- The end cap of a motor's outer rotor: it joins a steel ring, a shaft and a propeller, at 32,000 rpm and up to 0.08 N m.
- Datum: the ring's upper face, on the axis.
- Ring: 24.8 mm outside, bore 23 H7, hanging below.
- Fourteen magnets of 21° arc, evenly spaced, line the ring. Their tops are 0.7 mm down, and they need locating while the adhesive sets.
- Shaft: its shoulder is 0.8 mm up, then a seat of 2.015 h5 to 3.9 mm up.
- Propeller: sits at 3.9 mm up, with two M2 screws 5 mm apart that reach 2.6 mm in.
- Coils stand still below, up to 0.05 mm above the datum and out to 8.9 mm radius. They need cooling air.
- Their stator stands still too, 20 mm across and from 0.95 mm down. So does the bearing tube in the middle, 8.6 mm across and up to 0.5 mm above the datum. On the bearing in its top lies a shim round the shaft, 4.3 mm across and 0.3 mm thick, which the hub meets.
- Thrust 3.8 N.
- Outdoors; 8,000 a year.

Runout matters most at 32,000 rpm, so the spigot and the shaft hole are turned in one chucking from 7075 bar. Windows and threads are milled while the piece is still on its slug.

The spigot is 23.06 h7 in the ring's 23 H7, a press fit 0.018 to 0.060 mm tight before any plating of the ring. Below it a comb reaches 1.2 mm further down. Its fourteen notches of 21.3° space the magnets and stop them at the right height.

The hub is 10 mm across and 3.1 mm thick, which takes the screws' 2.6 mm. Its bore is 2 H6. Only 0.5 mm separates that bore from the M2 threads, hence the close fit.

Four pairs of spokes, each 1 mm wide, join hub and rim. They are 3.1 mm deep at the hub and about 1.2 mm near the rim, and the gaps between them let air through to the coils. Their undersides pass the coils by 0.75 mm. The hub's underside passes the bearing tube by only 0.3 mm, the shim's thickness, and the comb runs 0.7 mm outside the stator. A rung ties each pair.

The part in build123d (millimetres):

```python
"""Bell top."""

import math
from build123d import *

POLES = 14
MAGNET_ARC = 21
RING_D = 24.8
RING_BORE = 23
SPIGOT_H, RIM_H, RIM_BORE = 0.7, 0.9, 21.4
RING_GRIP, COMB_H, COMB_ARC = 0.06, 1.2, MAGNET_ARC + 0.3  # the comb's notches space the magnets
HUB_D, HUB_LOW, HUB_TOP = 10, 0.8, 3.9  # the last two from the bell's seat on the ring
SPOKE_W, SPOKE_GAP, WINDOW_R, RUNG_R, RUNG_W = 1, 4.2, 0.8, 7.5, 0.6
SEAT_D = 2
SEAT_LEAD = 0.2
PROP_SCREW_PITCH = 5  # standard T-mount: 1.5 mm pin between two M2 screws


def path(corners, radius=0, closed=True):
    """Lines through the corners (x, y) or (x, y, radius), joined by tangent arcs."""
    points, turns = [Vector(c[0], c[1]) for c in corners], []
    for k, (corner, p) in enumerate(zip(corners, points)):
        r = corner[2] if len(corner) > 2 else radius
        a, b = (points[k - 1] - p).normalized(), (points[(k + 1) % len(points)] - p).normalized()
        half = math.radians(a.get_angle(b)) / 2
        if r == 0 or half > 1.57 or not closed and k in (0, len(points) - 1):
            turns.append((p, None, p))
        else:
            turns.append((p + a * (r / math.tan(half)), p + (a + b).normalized() * (r / math.sin(half) - r), p + b * (r / math.tan(half))))
    edges = []
    for k, (start, middle, end) in enumerate(turns):
        if middle is not None:
            edges.append(Edge.make_three_point_arc(start, middle, end))
        onward = turns[(k + 1) % len(turns)][0]
        if (closed or k < len(turns) - 1) and (onward - end).length > 1e-6:
            assert (onward - end).dot(points[(k + 1) % len(points)] - points[k]) > 0, f"radii overlap after {corners[k]}"
            edges.append(Edge.make_line(end, onward))
    return Wire(edges)


def outline(corners, radius=0):
    """The face inside a closed path; its normal is +z."""
    area = sum(a[0] * b[1] - b[0] * a[1] for a, b in zip(corners, [*corners[1:], corners[0]]))
    return Face(path(corners if area > 0 else corners[::-1], radius))


def across_x(half):
    """A half outline and its mirror image across the x axis."""
    return [*half, *((c[0], -c[1], *c[2:]) for c in reversed(half))]


def polar(r, angle, centre=(0, 0)):
    return centre[0] + r * math.cos(math.radians(angle)), centre[1] + r * math.sin(math.radians(angle))


PROP_HOLES = [(0, -PROP_SCREW_PITCH / 2), (0, PROP_SCREW_PITCH / 2)]


def bell_section():
    """Half section as (radius, z); z = 0 is the seat on the flux ring."""
    spigot, rim, low = (RING_BORE + RING_GRIP) / 2, RIM_BORE / 2, -SPIGOT_H - COMB_H
    return [(SEAT_D / 2, HUB_LOW + SEAT_LEAD), (SEAT_D / 2 + SEAT_LEAD, HUB_LOW), (rim - 1.6, HUB_LOW), (rim, 0), (rim, low), (spigot - SEAT_LEAD, low), (spigot, low + SEAT_LEAD),
            (spigot, 0), (RING_D / 2, 0), (RING_D / 2, RIM_H - 0.4), (RING_D / 2 - 0.4, RIM_H), (rim + 0.8, RIM_H), (HUB_D / 2, HUB_TOP), (SEAT_D / 2, HUB_TOP)]


def bell_windows():
    """Two narrow windows between the spokes of a pair, with a rung between them, and a wide one between two pairs."""
    edge = SPOKE_GAP / 2 + SPOKE_W
    with BuildSketch() as windows:
        for start, end in ((HUB_D / 2 + 0.3, RUNG_R - RUNG_W / 2), (RUNG_R + RUNG_W / 2, RING_D)):
            with Locations((start, 0)):
                Rectangle(end - start, SPOKE_GAP, align=(Align.MIN, Align.CENTER))
        with Locations((edge, edge)):
            Rectangle(RING_D, RING_D, align=Align.MIN)
        Circle(RIM_BORE / 2 - 0.1, mode=Mode.INTERSECT)
        fillet([v for v in windows.vertices() if abs(v.Y) > 0.1], WINDOW_R)
    return windows.faces()


def comb_notch():
    """The seat of one magnet, centred on +x; it runs out on both sides of the spigot."""
    return outline(across_x([polar(RING_BORE / 2 + 2, COMB_ARC / 2), polar(RIM_BORE / 2 - 1.6, COMB_ARC / 2)]), 1.1)


windows = bell_windows()
with BuildPart() as bell:
    revolve(Plane.XZ * outline(bell_section()), Axis.Z)
    with BuildSketch():
        with PolarLocations(0, 4):
            add(windows)
    extrude(amount=HUB_TOP + 1, both=True, mode=Mode.SUBTRACT)
    with BuildSketch(Plane.XY.offset(-SPIGOT_H)):
        with PolarLocations(0, POLES):
            add(comb_notch())
    extrude(amount=-COMB_H, mode=Mode.SUBTRACT)
    with Locations(PROP_HOLES):
        Hole(2 / 2)

result = bell.part
```
